A robot's cable harness comes up through a pipe in the middle of its turntable. Once the harness is in place, a rubber grommet is shut round it and has to be held at the pipe's mouth. The cover that does this comes as two identical halves; please design the half. That makes 400 a year.

Take the pipe's axis on the turntable's flat top as datum. The pipe is Ø35 outside and Ø28 inside, and ends 0.5 below the top. The grommet has a groove Ø21 across and 3 wide, between Ø26 flanges, the lower of which hangs in the pipe. The turntable has M4 threads at x = ±29, y = ±10. A motor pedestal has its wall at y = −19, and a rib starts at y = 45.

The harness only tugs and twists lightly. Spatter lands on the cover.

The half has to slide into the grommet's groove from the side with the cables already there, so it is a flat plate with a half-round notch. Laser-cut DC01 sheet, 3 mm thick, fills the 3 mm groove and shrugs off spatter; nothing needs bending.

The two halves together measure 72 × 37. The width follows from the pedestal: 18.5 each side of the axis leaves 0.5 to its wall, and still covers the pipe's 17.5 radius. Because the outline is symmetrical, one cut part serves both sides, turned by 180°.

The notch has the groove's 21 mm diameter. Each half stops 0.1 short of the middle, so the two can't hold each other off the grommet. Two 4.5 holes at x = 29 take M4 screws, and the outer corners are rounded to 4 mm.

The model, in CadQuery:

```python
"""Pipe cover, one half. The pipe's axis is z; z = 0 is the turntable's underside, so its flat top, the brief's datum, lies at z = 45."""

import cadquery as cq

CLEARANCE = 4.5  # M4, ISO 273 medium

TABLE_T = 45
PIPE_COVER = (72, 37, 3)
GROMMET_SEAT = 21
PIPE_COVER_SCREWS = [(29, -10), (29, 10)]
SPLIT = 0.1  # x of the face towards the other half

cover = (
    cq.Workplane("XY", origin=(SPLIT, 0, TABLE_T))
    .box(PIPE_COVER[0] / 2 - SPLIT, PIPE_COVER[1], PIPE_COVER[2], centered=(False, True, False))
    .edges("|Z and >X")
    .fillet(4)
    .faces(">Z")
    .workplane(origin=(0, 0, 0))
    .hole(GROMMET_SEAT)
    .pushPoints(PIPE_COVER_SCREWS)
    .hole(CLEARANCE)
)

result = cover
```
